We need the spring that opens a pair of dividers, 20,000 a year. It spans the handle end of two legs and squeezes them together just past their pivot, which drives the points apart.

Its ends sit in outward-facing notches in the legs, each with a 0.5 mm root radius. The legs are 2.00 mm thick. The notch centres are 13.8 mm apart when the tool is shut and 9.7 mm when open, and lie 1.8 to 5.2 mm past the pivot. Aim for about 60 N shut, and keep at least 20 N open. The ends must not slide off the legs sideways, and must clear the pivot's 7.8 mm head.

The legs' own ends move inside the spring, up to 15 mm past the pivot. On the centre line the spring carries the handle: a 3 mm threaded spigot with a 4 mm shoulder outside, a nut 5.5 mm across flats inside, and a push of up to 40 N.

Life: 50,000 strokes, indoors, oiled.

A C-shaped bow of 0.9 mm spring steel strip, 23 mm across, passes round the legs' ends and leaves room for the nut. It is blanked, curled, then hardened and tempered. The shape is the fitted one, with the notches 12.3 mm apart. The tools must curl each arm 14.5° further, spread evenly along its arc, so that on the free spring the roots of the slots lie about 7.4 mm apart and the tips of the tines about 2.7 mm. A spring made as drawn would push with only about 15 N shut, and not at all open.

The handle's 3.2 mm hole sits where the bending is greatest, so the strip is widest there, at 13 mm. Shut, the ends push with an estimated 63 N, 19.7 mm from the hole, and the net section sees 63 × 19.7 / (9.8 × 0.9²/6) = 940 MPa. A 40 N push on the handle adds 20 × 6.9 N mm to the bending there, which makes 1,040 MPa. The edges then taper to 5.5 mm, which roughly evens out the stress along the arms. It is highest there, about 10 mm from the centre line: 63 × 14.1 / (6.0 × 0.9²/6) = 1,100 MPa. Strip tempered to 1,600 MPa carries that once at 69% of its strength. This doesn't prove the 50,000 strokes: the edge of the hole can see about 1.5 times the 940 MPa of its section, or 1,400 MPa, at each one. Springs off the new tools, with the handle clamped on, must be cycled 50,000 times between open and shut before the first batch is made.

The crown is flat for 5.7 mm, so that shoulder and nut clamp squarely. Bends of 4.1 mm radius lead from the flat into the arms.

Each end is a fork. Its slot, 2.1 mm wide and 2.5 mm deep, straddles the leg, and the root of the slot bears in the notch. The tines have rounded tips and stop short of the pivot's head.

The part in CadQuery (millimetres):

```python
"""Bow spring, as fitted.

The origin is the centre of its arc, 12.7 mm past the pivot on the centre line; x points to the handle.
"""

from math import asin, cos, degrees, radians, sin, sqrt, tan
import cadquery as cq

HALF_ANGLE = 15.4  # each leg's angle from the centre line, as set
LEG_T = 2  # as ground
NOTCH_X, NOTCH_Y, NOTCH_R = 1.8, 6.9, 0.5  # its root, so tight that the bow's end bears on both flanks and stands square
BOW_D, BOW_T = 23, 0.9
BOW_W, BOW_END_W = 13, 5.5  # widths beside the hole and at the forks
BOW_TAPER, BOW_ROUND = 23, 8  # slope of its edges, which evens out the stress, and their radius at the crown
BOW_TAIL = 2.8  # straight ends for the multi-slide
BLEND_R, BLEND_ANGLE, BLEND_LAND = 4.1, 32, 1  # the crown is flat where the handle's shoulder and nut clamp it
FORK_DEPTH = 2.5  # the tines reach almost to the pivot's head
FORK_W, TINE_R = LEG_T + 0.1, 0.45  # a punched slot that rocks on the ground leg, with a lead-in
BOW_HOLE = 3.2


def opened(x, y):
    """Where a point of a leg, given from the pivot with the tool shut, lies at HALF_ANGLE."""
    a = radians(HALF_ANGLE)
    return x * cos(a) + y * sin(a), y * cos(a) - x * sin(a)


BOW_R = (BOW_D - BOW_T) / 2
END_Y = opened(NOTCH_X, NOTCH_Y)[1]
BOW_LEAD = BOW_TAIL - FORK_DEPTH - sqrt(NOTCH_R**2 - BOW_T**2 / 4)  # from the arc's end to the notch's centre
BOW_ANGLE = 180 - degrees(asin(END_Y / BOW_R) + BOW_LEAD / BOW_R)  # from the crown to each arc's end
CROWN_X = BLEND_R + (BOW_R - BLEND_R) * cos(radians(BLEND_ANGLE)) + BLEND_LAND * sin(radians(BLEND_ANGLE))
CROWN_TOP = CROWN_X + BOW_T / 2
CROWN_HALF = (BOW_R - BLEND_R) * sin(radians(BLEND_ANGLE)) - BLEND_LAND * cos(radians(BLEND_ANGLE))
TAPER_APEX = BOW_W / 2 + BOW_ROUND * (1 / cos(radians(BOW_TAPER)) - 1)


def on_bow(angle):
    """The point of the bow's arc at an angle from the crown."""
    return BOW_R * cos(radians(angle)), BOW_R * sin(radians(angle))


def bow_line():
    """The middle of the strip, from the crown to one end."""
    a = radians(BLEND_ANGLE)
    return (
        cq.Workplane("XY")
        .moveTo(CROWN_X, 0)
        .lineTo(CROWN_X, CROWN_HALF)
        .tangentArcPoint((BLEND_R * (cos(a) - 1), BLEND_R * sin(a)))
        .polarLine(BLEND_LAND, 90 + BLEND_ANGLE)
        .threePointArc(on_bow((BLEND_ANGLE + BOW_ANGLE) / 2), on_bow(BOW_ANGLE))
        .polarLine(BOW_TAIL, 90 + BOW_ANGLE)
        .wire()
        .val()
    )


line = bow_line()
strip = cq.Workplane("XZ").center(CROWN_X, 0).rect(BOW_T, 2 * TAPER_APEX).sweep(line)

reach = TAPER_APEX / tan(radians(BOW_TAPER))
lozenge = (
    cq.Workplane("YZ")
    .polyline([(reach, 0), (0, TAPER_APEX), (-reach, 0), (0, -TAPER_APEX)])
    .close()
    .extrude(BOW_D)
    .edges("|X and (>Z or <Z)")
    .fillet(BOW_ROUND)
)
outline = lozenge.union(cq.Workplane("XY").box(2 * BOW_D, 2 * BOW_D, BOW_END_W))

fork = (
    cq.Workplane("XY")
    .box(2 * BOW_T, 2 * FORK_DEPTH, FORK_W)
    .rotate((0, 0, 0), (0, 0, 1), BOW_ANGLE)
    .translate(line.endPoint())
)
hole = cq.Workplane("YZ", origin=(CROWN_TOP, 0, 0)).circle(BOW_HOLE / 2).extrude(-BOW_T)

tail_direction = cq.Vector(-sin(radians(BOW_ANGLE)), cos(radians(BOW_ANGLE)), 0)
bow = (
    strip.intersect(outline)
    .cut(fork)
    .faces(cq.selectors.DirectionMinMaxSelector(tail_direction))
    .edges("not |Z")
    .fillet(TINE_R)
    .mirror("XZ", union=True)
    .cut(hole)
)

result = bow
```
